The lower housing of an upright gearbox holds the output shaft, whose pinion hangs with its middle 64 mm below the mounting face and takes 1,800 N along a rack, 695 N away from it and 638 N along the axis. Counting heights from that face, it stands on a plate with an 80 H7 bore 12 deep and four M8 threads on a 130 mm circle at 45°, between walls 120 mm apart, and passes below through an 82 mm opening, where a set screw pushes it at -17.5. The shaft has a 35 mm journal for two taper roller bearings 35 x 62 x 18 with cups 14 wide, a 35 x 62 x 7 seal and a shoulder at -39; its 80 mm planet cage starts at 28. On top, at 31, sits a ring gear of 114 mm diameter with a 90 H7 recess, four M6 bolts on a 102 mm circle at 45° and a 5 mm dowel at 22.5°. We build 300 a year.

An overhung pinion wants its bearings far apart, but there is little height. I put the two cups back to back on one shoulder, 15 mm thick. Their load centres then lie 45 mm apart, and the lower bearing carries 1,930 x 86 / 45 = 3.7 kN, and slightly more with the tilt from the axial force.

It is turned from 6061-T6 bar, as casting tools wouldn't pay at 300 a year. Both cup seats, the seal's seat and the ring gear's 90 mm spigot are cut in one chucking, so the shaft runs true to the ring. The seats are N7, tight on the cups.

The nose is 76 mm in diameter, which leaves 7 mm of wall round the 62 mm bore and 3 mm to the opening. It ends at -37, just above the shaft's shoulder. The flange is milled to 115 mm square and 11 thick, with corners left at 148 mm diameter round the M8 holes. The M6 threads are 15 mm deep.

The model, in CadQuery:

```python
"""Output housing."""

import math
import cadquery as cq

PITCH = {3: 0.5, 4: 0.7, 5: 0.8, 6: 1, 8: 1.25}  # ISO metric coarse
TAP_DRILL = {3: 2.5, 4: 3.3, 5: 4.2, 6: 5, 8: 6.8}
CLEARANCE = {3: 3.4, 4: 4.5, 5: 5.5, 6: 6.6, 8: 9}
DRILL_POINT = 140
TAP_RUN_OUT = 3  # pitches of drilled hole under a blind thread
REAM_STOCK, REAM_RUN_OUT = 0.2, 1
LEAD_IN = 0.5
SPIGOT_PLAY = 0.01  # h6 in H7: the spigot centres the ring gear
PILOT_PLAY = 0.06  # comes off the gearbox's pilot
TIGHT = -0.02
DOWEL_D = 5
DOWEL_L = 16
FLANGE_SQUARE, FLANGE_CORNER_D, FLANGE_T, FLANGE_CIRCLE = 115, 148, 11, 130
LOWER_D = 114
RING_Z = 31
MOTOR_Z = 143
BOLT_CIRCLE = 102
BEARING_OD = 62
CUP_SEAT_D = BEARING_OD - 0.02
ABUTMENT_D = 54
CUP_ZS = (-8, 7)
PILOT_D, PILOT_L, NOSE_D, NOSE_Z = 80, 12, 76, -37
SPIGOT_D = 90
SPIGOT_L = 3
ROOM_D = 84
ROOM_Z = (27, 76)
BOLT_THREAD_L = 15
DOWEL_ANGLE = 22.5


def on_circle(diameter, count, start=0):
    return [(diameter / 2 * math.cos(a), diameter / 2 * math.sin(a)) for a in (math.radians(start + 360 * k / count) for k in range(count))]


FLANGE_POINTS = on_circle(FLANGE_CIRCLE, 4, 45)
BOLT_POINTS = on_circle(BOLT_CIRCLE, 4, 45)
RING_DOWEL = on_circle(BOLT_CIRCLE, 4, DOWEL_ANGLE)[0]  # with it the ring gear fits one way only


def chamfered(corners):
    """A closed (diameter, z) outline; a third number at a corner chamfers it by that much."""
    points = []
    for k, (d, z, *size) in enumerate(corners):
        if not size:
            points.append((d, z))
            continue
        for other in (corners[k - 1], corners[(k + 1) % len(corners)]):
            share = size[0] / math.hypot((other[0] - d) / 2, other[1] - z)
            points.append((d + (other[0] - d) * share, z + (other[1] - z) * share))
    return points


def turned(corners):
    """A turned piece: its outline revolved about z."""
    return (
        cq.Workplane("XZ")
        .polyline([(d / 2, z) for d, z in chamfered(corners)])
        .close()
        .revolve(360, (0, 0, 0), (0, 1, 0))
    )


def point_length(d):
    return d / 2 / math.tan(math.radians(DRILL_POINT / 2))


def stepped_hole(d, depth, drill, drill_depth, lead=0):
    """A blind hole down from z = 0: d to its depth, then the drill's own size and point."""
    mouth = [(d + 2 * lead, 0), (d, -lead)] if lead else [(d, 0)]
    return turned([(0, 0), *mouth, (d, -depth), (drill, -depth), (drill, -drill_depth), (0, -drill_depth - point_length(drill))])


def tapped_hole(m, depth):
    return stepped_hole(m, depth, TAP_DRILL[m], depth + TAP_RUN_OUT * PITCH[m])


def dowel_hole(d, pin_depth, fit):
    return stepped_hole(d + fit, pin_depth + REAM_RUN_OUT, d - REAM_STOCK, pin_depth + 2 * REAM_RUN_OUT, LEAD_IN)


OUTPUT_HOUSING = [
    (CUP_SEAT_D, NOSE_Z, 1), (NOSE_D, NOSE_Z, 1), (NOSE_D, -PILOT_L), (PILOT_D - PILOT_PLAY, -PILOT_L, 1), (PILOT_D - PILOT_PLAY, 0),
    (FLANGE_CORNER_D, 0, LEAD_IN), (FLANGE_CORNER_D, FLANGE_T, LEAD_IN), (LOWER_D, FLANGE_T), (LOWER_D, RING_Z, LEAD_IN),
    (SPIGOT_D - SPIGOT_PLAY, RING_Z), (SPIGOT_D - SPIGOT_PLAY, RING_Z + SPIGOT_L, LEAD_IN), (ROOM_D, RING_Z + SPIGOT_L, LEAD_IN), (ROOM_D, ROOM_Z[0]),
    (CUP_SEAT_D, ROOM_Z[0], LEAD_IN), (CUP_SEAT_D, CUP_ZS[1]), (ABUTMENT_D, CUP_ZS[1], LEAD_IN), (ABUTMENT_D, CUP_ZS[0]), (CUP_SEAT_D, CUP_ZS[0])]

flange_holes = cq.Workplane("XY").pushPoints(FLANGE_POINTS).circle(CLEARANCE[8] / 2).extrude(FLANGE_T)

housing = (
    turned(OUTPUT_HOUSING)
    .intersect(cq.Workplane("XY").box(FLANGE_SQUARE, FLANGE_SQUARE, 2 * MOTOR_Z))
    .cut(flange_holes)
)
for x, y in BOLT_POINTS:
    housing = housing.cut(tapped_hole(6, BOLT_THREAD_L).translate((x, y, RING_Z)))
housing = housing.cut(dowel_hole(DOWEL_D, DOWEL_L / 2, TIGHT).translate((*RING_DOWEL, RING_Z)))

result = housing
```
